Design the body that carries a pipette's plunger works inside its handle; 20,000 a year. Z is the plunger axis, zero at the handle's lower face, front −X.

- Handle: shoulder z 2.6; bore 16.1, from z 8 19.2 widening to 20.7 at z 84; keyway 7.6 at +X; deck z 26, 2.2 tapping screw at x 13.4.
- Greased cup seals: bore 12, z 13–40.
- Stop flange 13.6, sprung up to z 12.4 with 6.4 N.
- Brass nut 10.5, neck 9.4, seated upward at z 47.5; 8 mm screw through it.
- Three 15 mm drums, z 49–65.2, inserted from −X; two 6.8 mm pinions, z 50–60.8, on a 2 mm pin, x 9.8, z 47–67.
- Lock: M14 two-start, pitch 1.5, z 75–84, 250 N mm; collet on z 67, 2 mm lug at −X.
- Trigger: knuckle 2 × 5 at x −8.7, z 70.5; 4 mm spring at x −8.5, z 80.
- Valve: O-ring 2 × 1.5, z 19.3, −Y, under slider radius 8.15.
- Window: tabs reach in to x −8.1, z 46.6–67.4.

The stop flange's seat and the nut's seat set the pipette's stroke, so I keep them in one piece, 35.1 mm apart with no joint between. Acetal suits the sliding seals and moulds to this shape.

The cylinder has a 2 mm wall. Its bore is cored with a taper, 11.7 to 11.1 mm, then reamed straight to 12 for the seals. The cage is open front to back: slides can form it and the drums slip in. It gives them about 0.2 mm a side.

The nut's pocket is 0.08 mm tight and the pin's hole 0.05. Pinion lugs at the back run in the handle's keyway and stop rotation. Pads of 20.3 mm at the top centre the frame in the handle's bore.

The valve's pocket floor follows the slider at 1.22 mm, so the 1.5 mm cord is squeezed 19% all round. The lock's thread comes off an unscrewing core. A boss on the deck takes the screw.

The model, in CadQuery:

```python
"""Frame. Damper cylinder, counter cage and lock socket in one"""

import cadquery as cq

NUT_Z = 41
NUT_D = 10.5
NUT_SEAT = 6.5
NUT_NECK = 9.4
BORE_D = 12
CYLINDER_R = 8
CYLINDER_END = 2.6
HOME_SEAT = 12.4
CAGE_Z = 49
RING_PITCH = 5.4
PINION_X = 9.8
PIN_D = 2
ROOF_Z = CAGE_Z + 3 * RING_PITCH + 0.1
SOCKET_Z, SOCKET_TOP, SOCKET_R = 67, 84, 8.7
LOCK_THREAD = 14
LOCK_GRIP = 9
LUG_W = 2
KEYWAY_W = 7.6
DECK_TOP = 26
FIXING_X = 13.4
BOSS_H = 7.5
SLOT_Z = 19.3
SLIDER_R = 8.15
PORT_D = 0.8
O_RING_BORE = 2
VALVE_POCKET = 5.8
VALVE_GAP = 1.22
PIVOT_X = -8.7
PIVOT_Z = 70.5
PEG_Z = 80
PEG_SEAT = -8.5


def turned(*profile, start=0, arc=360):
    """Revolves an outline of (radius, z) about Z."""
    solid = cq.Workplane("XZ").polyline(profile).close().revolve(arc, (0, 0, 0), (0, 1, 0))
    return solid.rotate((0, 0, 0), (0, 0, 1), start) if start else solid


def taper(plane, *rows):
    """A drafted block through rectangles of (offset from the plane, u0, u1, v0, v1)."""
    wires = [
        cq.Workplane(plane).workplane(offset=at).polyline([(u0, v0), (u1, v0), (u1, v1), (u0, v1)]).close().val()
        for at, u0, u1, v0, v1 in rows
    ]
    return cq.Workplane(obj=cq.Solid.makeLoft(wires, True))


drilled = True

r, half, seat, ledge, key = BORE_D / 2, KEYWAY_W / 2 - 0.1, NUT_Z + NUT_SEAT, PIVOT_Z - 1.02, LUG_W / 2 + 0.03

# its floor follows the slider, so that the valve seat is squeezed evenly, 19 % at most
gland = (
    cq.Workplane("XZ", origin=(0, 0, SLOT_Z))
    .circle(VALVE_POCKET / 2)
    .circle((O_RING_BORE + 0.05) / 2)
    .extrude(SLIDER_R)
    .cut(cq.Workplane("XY").circle(SLIDER_R - VALVE_GAP).extrude(NUT_Z))
)

frame = turned(
    (0, CYLINDER_END), (CYLINDER_R, CYLINDER_END), (CYLINDER_R, seat - 0.5), (9.7, seat - 0.5), (9.7, SOCKET_Z), (SOCKET_R, SOCKET_Z),
    (SOCKET_R, SOCKET_TOP), (0, SOCKET_TOP),
)
for start in (35, 240):  # pads that centre it in the handle
    frame = frame.union(
        turned((8, SOCKET_TOP - 2), (10.15, SOCKET_TOP - 2), (10.15, SOCKET_TOP), (8, SOCKET_TOP), start=start, arc=85)
    )
frame = (
    frame
    # ledge under the trigger's knuckle
    .union(taper("YZ", (-7.5, -2.6, 2.6, 67.8, ledge), (-9.6, -2.6, 2.6, 67.8, ledge)))
    # flat behind the window
    .cut(taper("XY", (40, -12, -CYLINDER_R - 0.05, -9, 9), (67.8, -12, -CYLINDER_R - 0.05, -9, 9)))
    .cut(taper("YZ", (-10, -7.8, 7.8, CAGE_Z, ROOF_Z), (0, -7.7, 7.7, CAGE_Z, ROOF_Z), (10, -7.8, 7.8, CAGE_Z, ROOF_Z)))
)
for z0, z1 in ((seat - 0.5, CAGE_Z), (ROOF_Z, SOCKET_Z)):  # pinion lugs, which key the frame
    frame = frame.union(taper("YZ", (7, -half, half, z0, z1), (12.2, 0.05 - half, half - 0.05, z0, z1)))
for z0, z1 in ((CAGE_Z, CAGE_Z + 1), (CAGE_Z + 1.2 + 2 * RING_PITCH, ROOF_Z)):
    frame = frame.union(cq.Workplane("XY", origin=(PINION_X, 0, z0)).circle(1.9).extrude(z1 - z0))
frame = (
    frame
    # screw boss
    .union(taper("YZ", (7, -2.3, 2.3, DECK_TOP, DECK_TOP + BOSS_H), (FIXING_X, -2.2, 2.2, DECK_TOP, DECK_TOP + BOSS_H)))
    .union(cq.Workplane("XY", origin=(FIXING_X, 0, DECK_TOP)).circle(2.2).extrude(BOSS_H))
    # seat of the trigger's knuckle
    .cut(taper("YZ", (PIVOT_X + 1.1, -2.7, 2.7, ledge, 74.5), (-11, -2.8, 2.8, ledge, 74.6)))
    # keys the collet, and clears the knuckle's gate
    .cut(taper("YZ", (-3, -key, key, ROOF_Z, ledge), (-11, -key - 0.1, key + 0.1, ROOF_Z, ledge)))
    # seat of the trigger spring
    .union(cq.Workplane("YZ", origin=(PEG_SEAT, 0, PEG_Z)).circle(3).extrude(0.9, both=True))
    .cut(cq.Workplane("YZ", origin=(PEG_SEAT, 0, PEG_Z)).circle(2.15).extrude(-2))
    .cut(gland)
    .cut(turned(
        (0, CYLINDER_END), (7.05, CYLINDER_END), (6.95, HOME_SEAT), (r + 0.25, HOME_SEAT), (r - 0.15, HOME_SEAT + 0.9), (r - 0.45, seat - 5),
        (NUT_D / 2 - 0.04, seat - 4.8), (NUT_D / 2 - 0.04, seat), (NUT_NECK / 2 + 0.1, seat), (NUT_NECK / 2 + 0.05, CAGE_Z),
        (4.15, ROOF_Z), (4.2, SOCKET_Z), (6.1, SOCKET_Z), (6.18, SOCKET_TOP - LOCK_GRIP),
        (LOCK_THREAD / 2, SOCKET_TOP - LOCK_GRIP), (LOCK_THREAD / 2, SOCKET_TOP), (0, SOCKET_TOP),
    ))
)
if drilled:
    frame = (
        frame
        .cut(turned((0, 0), (r, 0), (r, NUT_Z), (0, NUT_Z + 0.6 * r)))
        .cut(cq.Workplane("XZ", origin=(0, 0, SLOT_Z)).circle(PORT_D / 2).extrude(SLIDER_R))
        .cut(cq.Workplane("XY", origin=(PINION_X, 0, seat - 1)).circle(PIN_D / 2 - 0.025).extrude(22))
        .cut(cq.Workplane("XY", origin=(FIXING_X, 0, DECK_TOP)).circle(0.85).extrude(BOSS_H))
    )

result = frame
```
